- One of two cheeks under a rover's floor that carry a swinging wheel link and the cam that lifts it. Two a year.
- Datum: the link's pivot, x forward, y up.
- Floor underside at y = 165, with M5 screws at x = -8, 29 and 66.
- Link bearing at the datum, 28 x 8 mm; it stands 1 mm out of the inner face. Its ring must slide in.
- Cam bearing at (54, 57), 24 x 6 mm, flush.
- Outside: a gearmotor with an 8 mm shaft at (54, 57) and M4 threads at x = 40 and 68, y = 45 and 85; an M12x1 angle sensor at the datum.
- Inside: a tie bar with M6 threads at (-43, 27.5) and (-25, 27.5).
- A 5 mm rubber rod hangs from (-13, -18), 14° forward of straight down.
- Loads: about 1 kN on each bearing, in opposite directions.

The two bearing forces oppose each other 57 mm higher or lower, so they cancel as a push but leave a couple of about 57 N m. The plate passes it up to the floor: over the 74 mm between the outer screws that is about 0.77 kN, which an M5 screw bears easily. That calls for one stiff piece with both seats cut in one set-up. It is laser-cut from 12 mm 6061 and then milled.

The thickness comes from the seats. The link bearing goes 7 mm deep into a 28.02 mm bore and slides in. The cam bearing goes 6 mm deep into a 23.98 mm bore and is pressed. Enough plate stays behind them for the sensor's thread and the motor's seat. The motor's four screws are countersunk from inside, clear of the cam.

Three M5 threads go 12 mm into the top edge. An L-shaped window lightens the plate and leaves a 14 mm strip at the front, to which a cable can be tied. The rubber rod sits in a 5.1 mm hole drilled up from the lower edge.

CAD program (build123d, mm):

```python
"""Right hanger."""

from math import cos, radians, sin
from build123d import *

PITCH = {3: 0.5, 4: 0.7, 5: 0.8, 6: 1, 8: 1.25, 12: 1, 16: 1.5, 20: 1, 22: 1}  # fine threads from M12
CLEAR = {3: 3.4, 4: 4.5, 5: 5.5, 6: 6.6}  # ISO 273, medium
SUNK_HEAD = 2.24  # ISO 10642, times the thread
PUSH = 0.02
LEAD_IN = 0.5
SEAT = 0.02
BEARINGS = {"6905": (25, 42, 9), "6904": (20, 37, 9), "6902": (15, 28, 7), "6901": (12, 24, 6), "6001": (12, 28, 8), "698": (8, 19, 6), "688": (8, 16, 5)}
FLOOR_Z = 375
LINK_PIVOT = (-322, 0, 210)
LINK_SEAT = 7
LINK_BORE = BEARINGS["6001"][1] + PUSH  # the hangers slide over the link's outer rings, which are bonded
HANGER_T = 12
HANGER_SCREWS = [-8, 29, 66]
SPACER_SCREWS = [(-43, 27.5), (-25, 27.5)]
HANGER = [(-18, 52, 8), (-50, 36, 5), (-50, 19, 5), (-20, 12, 8), (-20, -18, 4), (18, -18, 8), (30, 22, 8), (76, 22, 6), (76, FLOOR_Z - LINK_PIVOT[2]), (-18, FLOOR_Z - LINK_PIVOT[2])]
HANGER_WINDOW = [(-4, 34, 7), (20, 34, 7), (20, 96, 7), (62, 96, 7), (62, 142, 7), (-4, 142, 7)]
CAM_X = 54
CAM_Y = 57
CAM_SEAT = BEARINGS["6901"][2]
CAM_AT = (CAM_X, CAM_Y)
LIFT_SCREWS = [(x, y) for x in (-14, 14) for y in (-12, 28)]  # 5840 worm gearmotor
FEELER_D = 5
FEELER_LEAN = 14
FEELER_SEAT = (-13, -18)
X, Y, Z = Vector(1, 0, 0), Vector(0, 1, 0), Vector(0, 0, 1)
DOWN = (Align.CENTER, Align.CENTER, Align.MAX)


def polar(radius, angle):
    return radius * cos(radians(angle)), radius * sin(radians(angle))


def on(origin, normal=Z, x=X):
    return Plane(origin=origin, x_dir=x, z_dir=normal)


def level(z):
    return Plane.XY.offset(z)


def beneath(z, points):
    """The face that looks down at height z, and points of the plan on it."""
    return on((0, 0, z), -Z), [(x, -y) for x, y in points]


def outline(points, corner=fillet):
    """A polygon; a third number rounds or chamfers that corner."""
    turn = sum(a[0] * b[1] - a[1] * b[0] for a, b in zip(points, points[1:] + points[:1]))
    with BuildSketch() as sketch:
        Polygon(*[p[:2] for p in (points if turn > 0 else points[::-1])], align=None)
        for x, y, size in (p for p in points if len(p) == 3):
            corner(sketch.vertices().sort_by_distance((x, y, 0))[0], size)
    return sketch.sketch


def prism(points, length, plane=Plane.XY, mode=Mode.ADD):
    extrude(plane * outline(points), length, dir=plane.z_dir, mode=mode)


def drilled(plane, points, diameter, depth):
    with Locations(*[plane.location * Pos(*p) for p in points]):
        Cylinder(diameter / 2, depth, align=DOWN, mode=Mode.SUBTRACT)


def coned(plane, points, diameter, mouth):
    with Locations(*[plane.location * Pos(*p) for p in points]):
        Cone(diameter / 2, mouth / 2, (mouth - diameter) / 2, align=DOWN, mode=Mode.SUBTRACT)


def bored(plane, diameter, depth, at=(0, 0)):
    """A fitting bore with its lead-in."""
    drilled(plane, [at], diameter, depth)
    coned(plane, [at], diameter, diameter + 2 * LEAD_IN)


def tapped(plane, points, size, depth):
    """A blind thread, drilled three pitches deeper."""
    drilled(plane, points, size, depth)
    drilled(plane, points, size - PITCH[size], depth + 3 * PITCH[size])


def sunk(plane, points, size, depth):
    drilled(plane, points, CLEAR[size], depth)
    coned(plane, points, CLEAR[size], SUNK_HEAD * size)


FEELER = on((*FEELER_SEAT, HANGER_T / 2), (*polar(1, FEELER_LEAN - 90), 0), Z)


def hanger(thickness, inner, seat):
    prism(HANGER, thickness)
    prism(HANGER_WINDOW, thickness, mode=Mode.SUBTRACT)
    bored(inner, LINK_BORE, seat)
    drilled(inner, [(0, 0)], 24, seat + 0.5)
    cam = (CAM_AT[0], CAM_Y * inner.y_dir.Y)
    bored(inner, 24 - SEAT, CAM_SEAT, cam)
    drilled(inner, [cam], 21, CAM_SEAT + 0.5)
    drilled(level(thickness), SPACER_SCREWS, CLEAR[6], thickness)
    tapped(on((0, HANGER[-1][1], thickness / 2), Y), [(x, 0) for x in HANGER_SCREWS], 5, 12)


with BuildPart() as part:
    hanger(HANGER_T, on((0, 0, 0), -Z), LINK_SEAT)
    drilled(level(HANGER_T), [(0, 0)], 12, HANGER_T)
    drilled(level(HANGER_T), [CAM_AT], 9, HANGER_T)
    sunk(*beneath(0, [(CAM_AT[0] + x, CAM_AT[1] + y) for x, y in LIFT_SCREWS]), 4, HANGER_T)
    drilled(FEELER.offset(2), [(0, 0)], FEELER_D + 0.1, 10)

result = part.part
```
